- Anchors one arm of a spraying quadcopter between the two plates of its frame.
- Datum: the arm's axis at the block's outer face. Plates lie 30 mm above and below it.
- Arm stub: a 44 mm aluminium tube, bonded in, which runs 44 mm inboard. Leads and a hose enter its inner end, which must stay open.
- A locking screw, M4, comes up into the stub from below, 5 mm inboard.
- Each plate has M5 clearance holes 11 and 36 mm inboard, 27 mm to either side of the axis.
- Loads: 210 N upward on the arm, 497 mm outboard; in a hard landing, 2 kN of pull on one lower M5 screw, 11 mm inboard, which also holds a leg.
- Wet with farm sprays. 2,400 a year.

A thrust of 210 N at 497 mm makes this a moment joint, so the stub is held at two places as far apart as the 44 mm depth allows.

The block is extruded 6061-T6, with its section in plan, sawn to 60 mm and cross-bored to 44.1, which leaves a thin bond line. The stub crosses a hollow middle, between an inner wall of 5 mm and an outer one of 10. Their centres are 36.5 mm apart, so the outer wall takes 210 x 539 / 36.5 = 3.1 kN, or 7 MPa over the stub's width. The inner takes 2.9 kN at 13 MPa.

Solid corners round the eight screws give each M5 14 mm of thread; 8 mm of it would hold a leg's 2 kN at 32 MPa. The plates take the moment as a couple of 210 x 521 / 60 = 1.8 kN, about 450 N a screw. The outer wall houses the locking screw.

The model, in CadQuery:

```python
"""Corner block."""

import math
import cadquery as cq

BLOCK_IN = 224
BLOCK_OUT = 268
STUB_D = 44
FRAME_H = 60
BLOCK_W, BLOCK_WALL, BLOCK_FRONT = 74, 4, 10
BLOCK_SCREWS = [(s, side) for s in (232, 257) for side in (-27, 27)]
STUB_LOCK = BLOCK_OUT - BLOCK_FRONT / 2
PITCH = {2.5: 0.45, 3: 0.5, 4: 0.7, 5: 0.8, 6: 1, 8: 1.25, 10: 1, 12: 1}      # M10 and M12 are fine threads
CLEAR = {3: 3.4, 4: 4.5, 5: 5.5, 6: 6.6}


def tan(a):
    return math.tan(math.radians(a))


def tapped_hole(d, depth, tap):
    """Cutter for a tapped hole going up from the block's underside; tap: length of thread."""
    core = d - PITCH[d]
    return (
        cq.Workplane("XZ", origin=(0, 0, -FRAME_H / 2))
        .polyline([
            (0, 0),
            (d / 2, 0),
            (d / 2, tap),
            (core / 2, tap),
            (core / 2, depth),
            (0, depth + core / 2 / tan(59)),
        ])
        .close()
        .revolve(360, (0, 0), (0, 1))
    )


def block_body():
    """Extruded upright; x along the arm from the block's inner face."""
    length = BLOCK_OUT - BLOCK_IN
    posts = (
        cq.Workplane("XY")
        .pushPoints([
            (s - BLOCK_IN + math.copysign(2, s - BLOCK_IN - length / 2), side + math.copysign(2, side))
            for s, side in BLOCK_SCREWS
        ])
        .rect(15, 15)
        .extrude(FRAME_H / 2, both=True)
        .edges("|Z")
        .fillet(4)
    )
    room = (
        cq.Workplane("XY")
        .box(length - BLOCK_WALL - 1 - BLOCK_FRONT, BLOCK_W - 2 * BLOCK_WALL, FRAME_H)
        .translate(((length + BLOCK_WALL + 1 - BLOCK_FRONT) / 2, 0, 0))
        .cut(posts)
    )
    return (
        cq.Workplane("XY")
        .box(length, BLOCK_W, FRAME_H)
        .translate((length / 2, 0, 0))
        .edges("|Z")
        .fillet(3)
        .cut(room)
    )


STUB_SEAT = STUB_D + 0.1      # bond line

# Seat of the stub, with a chamfered mouth
seat = (
    cq.Workplane("XY")
    .polyline([
        (0, 0),
        (0, STUB_SEAT / 2),
        (BLOCK_OUT - BLOCK_IN - 0.5, STUB_SEAT / 2),
        (BLOCK_OUT - BLOCK_IN, STUB_SEAT / 2 + 0.5),
        (BLOCK_OUT - BLOCK_IN, 0),
    ])
    .close()
    .revolve(360, (0, 0), (1, 0))
)
block = block_body().cut(seat)

# Tapped holes from both ends
lower = tapped_hole(5, 17, 14)
upper = lower.mirror("XY")
for s, side in BLOCK_SCREWS:
    place = (s - BLOCK_IN, side, 0)
    block = block.cut(lower.translate(place)).cut(upper.translate(place))

# Hole for the screw that locks the stub
lock = (
    cq.Workplane("XY", origin=(STUB_LOCK - BLOCK_IN, 0, -FRAME_H / 2))
    .circle(CLEAR[4] / 2)
    .extrude(10)
)
block = block.cut(lock)

result = block
```
